At the foot of each multicopter leg a tee joins the leg to its skid. It is made of two halves, and we want both to be the same part, 2,000 a year.

From the skid's axis: the skid is a 10 mm tube with a 2.6 mm cross hole at its middle. The leg is a 16 mm tube, square to the skid; it ends 12 mm above that axis and has a 4.1 mm cross hole at 19 mm. Both holes run square to the plane of the two tubes. Foam sleeves 18 mm in diameter begin 21 mm to each side on the skid, and they should touch the ground first.

A hard landing brings 59 N up through the skid. Neither tube may turn or slide. It lives in grass and grit, and skids get broken and changed with hand tools.

Two like halves, parted in the plane of the tubes, suit a simple mould without slides. I use glass-filled nylon with 1° of draft, and the core forms both seats.

A peg in each seat enters the tube's cross hole, 4 mm for the leg and 2.5 mm for the skid, so neither can turn or slide. The halves stand 0.2 mm apart on the tubes. The screws close that gap and then stop, which limits the strain in the nylon.

Three M2.5 screws hold them: two through ears beside the leg, one between leg and skid. The middle one sits in a hexagonal pocket, 5.2 mm across, that takes either its head or its nut, so one part serves both sides.

The skid barrel is 14 mm across and 30 mm long. It ends 6 mm short of the foam and stays 2 mm above the ground. Two pockets beside the middle screw's rib avoid a thick lump of nylon.

The floor of the leg seat starts 11.8 mm above the skid's axis at the parting plane, 0.2 mm short of the leg's end. Its draft leans it to 11.94 mm at the crown, where it still clears the leg by 0.06 mm, just over the 0.05 mm that the peg's play lets the leg sink. A floor from 12 mm would lean to 12.14 mm and bite 0.14 mm into the leg's end.

The part in FreeCAD (millimetres):

```python
"""Tee half. Skid along x, leg along y. The ear bolts nip the leg between two halves, the middle bolt the skid; a peg enters each tube."""

import math
import FreeCAD as App
import Part
from FreeCAD import Vector


def tan(degrees):
    return math.tan(math.radians(degrees))


TUBE_D = 16
CLEAR_M25 = 2.7
CLAMP_GAP = 0.2  # between two nylon halves on their tube; the screws close it, so it limits their strain
EDGE_BREAK = 0.3
DRAFT, PIN_DRAFT = 1, 0.6
TEE_D, TEE_H, TEE_NECK = 20, 29, 12
TEE_BARREL_D, TEE_BARREL_L = 14, 30
TEE_EAR_AT, TEE_EAR_D, TEE_EAR_H, TEE_EAR_R = (12.7, 24.5), 7.6, 4.5, 1
TEE_BOLT_Y, TEE_POCKET_AF, TEE_POCKET_Z = 8, 5.2, 6.5
TEE_LEDGE, TEE_RIB, TEE_BLEND_R = 1, 5.6, 1.5
LEG_END_PLAY = 0.2  # under the leg's end at the parting plane; the draft leaves 0.06 of it at the crown
LEG_PEG, LEG_PEG_Y, SKID_PEG = (4, 1.4), 19, (2.5, 0.9)  # across, high
SKID_D = 10
ORIGIN, X, Y, Z = Vector(0, 0, 0), Vector(1, 0, 0), Vector(0, 1, 0), Vector(0, 0, 1)


def peg(size, seat_r):
    """A drafted peg that hangs into a round seat about the origin from its crown."""
    d, high = size
    part = Part.makeCone(d / 2 - high * tan(DRAFT), d / 2 + 0.5 * tan(DRAFT), high + 0.5, Vector(0, 0, seat_r - high))
    tip = min(part.Edges, key=lambda e: e.CenterOfMass.z)
    return part.makeChamfer(EDGE_BREAK, [tip])


def drafted(x0, x1, y0, y1):
    """A block on z = 0 that narrows upward by the draft."""
    d = TEE_D * tan(DRAFT)
    # A wedge narrows along y, so it is made lying down and then stood up
    block = Part.makeWedge(x0, 0, -y1, -y1 + d, x0 + d, x1, TEE_D, -y0, -y0 - d, x1 - d)
    block.rotate(ORIGIN, X, 90)
    return block


def bar(length, width, high, draft):
    """A bar along x on z = 0, centred on the origin, with drafted long sides."""
    x, low, top = -length / 2, width / 2, width / 2 - high * tan(draft)
    points = [Vector(x, -low, 0), Vector(x, low, 0), Vector(x, top, high), Vector(x, -top, high)]
    return Part.Face(Part.makePolygon(points + points[:1])).extrude(Vector(length, 0, 0))


def rod(d, length):
    """A cylinder along x, centred on the origin, with its seam at the bottom."""
    cylinder = Part.makeCylinder(d / 2, length, Vector(0, 0, -length / 2))
    cylinder.rotate(ORIGIN, Y, 90)
    return cylinder


def turned(points):
    """A profile in the xy plane, revolved about y."""
    corners = [Vector(x, y, 0) for x, y in points]
    return Part.Face(Part.makePolygon(corners + corners[:1])).revolve(ORIGIN, Y, 360)


def tee_room():
    """The seats of leg and skid, and the two pockets beside the rib of the middle bolt."""
    seat = Part.makeCylinder(TUBE_D / 2, 4 * TEE_H, ORIGIN, Y)
    seat = seat.common(drafted(-TEE_D, TEE_D, TEE_NECK - LEG_END_PLAY, 2 * TEE_H))
    room = turned([(0, 0), (SKID_D / 2 - 0.5, 0), (TUBE_D / 2 - TEE_LEDGE, TEE_NECK), (TUBE_D / 2 - TEE_LEDGE, TEE_H), (0, TEE_H)])
    sides = drafted(TEE_RIB / 2, TEE_D, -TEE_D, TEE_H).fuse(drafted(-TEE_D, -TEE_RIB / 2, -TEE_D, TEE_H))
    room = room.common(sides)
    return room.fuse(seat).fuse(rod(SKID_D, 4 * TEE_BARREL_L)).removeSplitter()


def middle(edge):
    return edge.valueAt((edge.FirstParameter + edge.LastParameter) / 2)


def is_root(edge):
    """Whether an edge lies where an ear meets the round body."""
    p = middle(edge)
    return (
        TEE_EAR_AT[1] - TEE_EAR_D / 2 <= p.y <= TEE_H
        and CLAMP_GAP <= p.z <= TEE_D
        and abs(math.hypot(p.x, p.z) - TEE_D / 2) < 1e-3
    )


TEE_BOLTS = [(-TEE_EAR_AT[0], TEE_EAR_AT[1], TEE_EAR_H), (TEE_EAR_AT[0], TEE_EAR_AT[1], TEE_EAR_H), (0, TEE_BOLT_Y, TEE_POCKET_Z)]

tee = turned([(0, 0), (TEE_BARREL_D / 2 - 0.2, 0), (TEE_D / 2, TEE_NECK), (TEE_D / 2, TEE_H + 2), (0, TEE_H + 2)])
tee = tee.fuse(rod(TEE_BARREL_D, TEE_BARREL_L + 2))
tee = tee.makeFillet(TEE_BLEND_R, [e for e in tee.Edges if isinstance(e.Curve, Part.BSplineCurve)])

# Ears, blended into the body
ears = bar(2 * TEE_EAR_AT[0], TEE_EAR_D, TEE_EAR_H, DRAFT)
for x, turn in ((-TEE_EAR_AT[0], 90), (TEE_EAR_AT[0], -90)):
    end = Part.makeCone(TEE_EAR_D / 2, TEE_EAR_D / 2 - TEE_EAR_H * tan(DRAFT), TEE_EAR_H, ORIGIN, Z, 180)
    end.rotate(ORIGIN, Z, turn)
    end.translate(Vector(x, 0, 0))
    ears = ears.fuse(end)
ears = ears.removeSplitter()
ears.translate(Vector(0, TEE_EAR_AT[1], 0))
upper = Part.makeBox(4 * TEE_D, 4 * TEE_H, 2 * TEE_D, Vector(-2 * TEE_D, -2 * TEE_H, CLAMP_GAP / 2))
tee = tee.fuse(ears).common(upper).removeSplitter()
tee = tee.makeFillet(TEE_EAR_R, [e for e in tee.Edges if is_root(e)])

# Drafted ends, seats and pegs
ends = drafted(-TEE_BARREL_L / 2, TEE_BARREL_L / 2, -TEE_D, TEE_H).fuse(drafted(-TEE_D, TEE_D, TEE_NECK, TEE_H))
tee = tee.common(ends.removeSplitter())
tee = tee.cut(tee_room())
tee = tee.fuse(peg(SKID_PEG, SKID_D / 2))
tee = tee.fuse(peg(LEG_PEG, TUBE_D / 2).translated(Vector(0, LEG_PEG_Y, 0)))

# Pocket for the head or the nut of the middle bolt
flats = bar(TEE_D, TEE_POCKET_AF, TEE_D / 2, -DRAFT)
pocket = flats.common(flats.rotated(ORIGIN, Z, 60)).common(flats.rotated(ORIGIN, Z, 120))
tee = tee.cut(pocket.translated(Vector(0, TEE_BOLT_Y, TEE_POCKET_Z)))
for x, y, z in TEE_BOLTS:
    tee = tee.cut(Part.makeCone(CLEAR_M25 / 2 + z * tan(PIN_DRAFT), CLEAR_M25 / 2, z, Vector(x, y, 0)))

result = tee.removeSplitter()
Part.show(result)
```
